Under a bag gripper's top plate, two parallel beams carry the bearings of two swinging comb shafts, which must be moved outward for wider bags. On each beam, measured from its middle, the plate offers M8 screws at 65 and 195 mm to both sides; one bearing block sits on each side, its axis set 160, 186, 212 or 238 mm out, with a 140 mm long foot held by two M8 screws 105 mm apart. The shafts lie 96.5 mm below the plate, and the blocks' own axis height is 36.5 mm. An air cylinder pushes a block with up to 1.5 kN along the beam, and the bag adds about 0.2 kN downward; 240 beams are needed a year.

The bearings need 78 mm of adjustment, which a slotted aluminium profile gives without any drilling. The heights leave 60 mm between plate and block, so I take the standard 30 x 60 mm section with 8 mm slots, upright. Slot nuts in the top face take the plate's screws, and others in the bottom face hold the bearing blocks.

At the widest setting a block's foot ends 308 mm from the middle. I saw the beam to 660 mm, which leaves 22 mm beyond it at each end. The cylinder's 1.5 kN acts along the slot and is held by the clamping of two M8 screws a block, so these must be tightened to their torque. The two round cores are left open at the ends for pressed-in caps. The beam is anodised.

The part in CadQuery (millimetres):

```python
"""Beam."""

import cadquery as cq

beam_l = 660
beam_w = 30
beam_h = 60
slot_w, slot_lip, slot_in, slot_side, slot_depth, slot_floor, core_d = 8.2, 2.2, 16, 4.5, 9, 7, 6.8  # 30 series, slot 8


def beam_outline():
    """Round the 30 x 60 profile, in and out of its six slots."""
    slot = [(-slot_w / 2, 0), (-slot_w / 2, slot_lip), (-slot_in / 2, slot_lip), (-slot_in / 2, slot_side), (-slot_floor / 2, slot_depth)]
    slot += [(-u, depth) for u, depth in reversed(slot)]
    w, h, c = beam_w / 2, beam_h / 2, 1.5
    half = [(c - w, -h), *[(u, depth - h) for u, depth in slot], (w - c, -h), (w, c - h)]
    half += [(w - depth, z + u) for z in (-w, w) for u, depth in slot] + [(w, h - c)]
    return half + [(-y, -z) for y, z in half]


beam_void = [(4, -8.5), (11, -2), (11, 2), (4, 8.5), (-4, 8.5), (-11, 2), (-11, -2), (-4, -8.5)]

result = (
    cq.Workplane("YZ")
    .workplane(offset=-beam_l / 2)
    .polyline(beam_outline()).close()
    .polyline(beam_void).close()
    .pushPoints([(0, s * beam_w / 2) for s in (-1, 1)])
    .circle(core_d / 2)
    .extrude(beam_l)
)
```
